A servo's gearbox steers a small vehicle through this pinion and a round rack of 20 mm diameter and module 2, whose middle lies 26 mm from the pinion's axis. The gearbox shaft is 13.98 mm thick with a key 5 mm wide, its top 9 mm from the axis. Measured from the shaft's shoulder, a circlip's groove begins at 18.3 mm, and a bearing of 30 x 42 x 7 mm sits from 18.5 to 25.5 mm in the housing. The pinion enters through that bearing's 42 mm seat. The torque is 28 N m, at peak 48 N m, over less than one turn. The gearbox's own bearings must not be pressed on. Grease lubricates it; 200 a year.

The pitch radius follows from the rack: 26 - 10 + 2 = 18 mm, which is 18 teeth and 40 mm over the tips. That just passes the 42 mm seat.

A round rack offers only 12 mm of tooth width at the pitch line. At 28 N m the force is 1,560 N and the root stress 1,560 / (12 x 2 x 0.31) = 210 MPa, at peak 360 MPa. Quenched and tempered 42CrMo4 carries that. The teeth are 18 mm wide, to cover the rack's teeth down to their roots.

The 14 mm bore slides onto the shaft by hand, so the gearbox takes no press force. A hub of 30.01 mm presses into the bearing on the far side of the rack, so the pinion is held on both sides. It is hollowed to 23 mm, which leaves room for the circlip inside it. Bore and seat are turned in one holding, so they run true.

The model, in build123d:

```python
"""Steering pinion, about its axis. z = 0 is the inner face of the housing's cover; the shaft's shoulder lies at z = -26, and z points away from the gearbox."""

from math import acos, cos, degrees, pi, radians, sin, tan
from build123d import *

SIDES = (1, -1)  # the two flanks of a tooth gap
SEAT_30 = 30.01
BACKLASH = 0.12
RACK_MODULE = 2
STEER_TEETH = 18
RACK_DEEP, STEER_FACE = 17, 18  # from the housing's cover to the rack's axis; the pinion's width
PINION_BACK, PINION_FRONT = -RACK_DEEP - STEER_FACE / 2, -RACK_DEEP + STEER_FACE / 2
STEER_BORE = 14
PINION_SHOULDER, PINION_SEAT, PINION_HUB_L, CLIP_ROOM = 33, PINION_FRONT + 0.5, 7, 23
STEER_PINION_SECTION = [(STEER_BORE, PINION_BACK, 0.5), (RACK_MODULE * (STEER_TEETH + 2), PINION_BACK), (RACK_MODULE * (STEER_TEETH + 2), PINION_FRONT), (PINION_SHOULDER, PINION_FRONT),
                        (PINION_SHOULDER, PINION_SEAT), (SEAT_30, PINION_SEAT), (SEAT_30, PINION_SEAT + PINION_HUB_L, 0.5), (CLIP_ROOM, PINION_SEAT + PINION_HUB_L, 0.5),
                        (CLIP_ROOM, PINION_FRONT), (STEER_BORE, PINION_FRONT, 0.5)]
STEER_KEY = (5, 9.3)  # DIN 6885 for a shaft of 14


def polar(r, angle, centre=(0, 0)):
    return centre[0] + r * cos(radians(angle)), centre[1] + r * sin(radians(angle))


def outline(points, plane=Plane.XY):
    """A closed sketch; a third number rounds that corner."""
    with BuildSketch(plane) as sketch:
        with BuildLine():
            Polyline(*[p[:2] for p in points], close=True)
        make_face()
        for p in points:
            if len(p) > 2:
                fillet(sketch.vertices().sort_by_distance((p[0], p[1], 0))[0], p[2])
    return sketch.sketch


def corners(section):
    """Radius and height of each corner of a turned section of (diameter, height, chamfer)."""
    points, out = [Vector(p[0] / 2, p[1]) for p in section], []
    for k, (p, given) in enumerate(zip(points, section)):
        near = (points[k - 1], points[(k + 1) % len(points)])
        out += [p + (q - p).normalized() * given[2] for q in near] if len(given) > 2 else [p]
    return [(p.X, p.Y) for p in out]


def half_section(section):
    return outline(corners(section), Plane.XZ)


def tooth_half_angle(module, teeth, r, pressure=20, backlash=BACKLASH):
    """Half the angle that an involute tooth spans at radius r."""
    pitch_r = module * teeth / 2
    base = pitch_r * cos(radians(pressure))
    involute = lambda radius: tan(a := acos(min(base / radius, 1))) - a
    return degrees((pi * module - backlash) / 4 / pitch_r + involute(pitch_r) - involute(r))


def tooth_gaps(module, teeth, z):
    """The gaps of a spur gear whose first tooth lies on x."""
    root, tip = module * (teeth / 2 - 1.25), module * (teeth / 2 + 1.2)
    start = max(root, module * teeth / 2 * cos(radians(20)))
    flanks = [[polar(r, way * (180 / teeth - tooth_half_angle(module, teeth, r))) for r in (root, start, (start + tip) / 2, tip)] for way in SIDES]
    with BuildSketch() as gap:
        with BuildLine():
            for flank in flanks:
                ThreePointArc(*flank[1:])
            Polyline(flanks[0][1], *([flanks[0][0], flanks[1][0]] if start > root else []), flanks[1][1])
            Line(flanks[0][3], flanks[1][3])
        make_face()
    with BuildSketch(Plane.XY.offset(z)) as gaps:
        with PolarLocations(0, teeth, 180 / teeth):
            add(gap.sketch)
    return gaps.sketch


def keyway(width, to):
    Box(to, width, 300, align=(Align.MIN, Align.CENTER, Align.CENTER), mode=Mode.SUBTRACT)


with BuildPart() as part:
    revolve(half_section(STEER_PINION_SECTION), Axis.Z)
    extrude(tooth_gaps(RACK_MODULE, STEER_TEETH, PINION_BACK), PINION_SEAT - PINION_BACK, mode=Mode.SUBTRACT)
    keyway(*STEER_KEY)

result = part.part
```
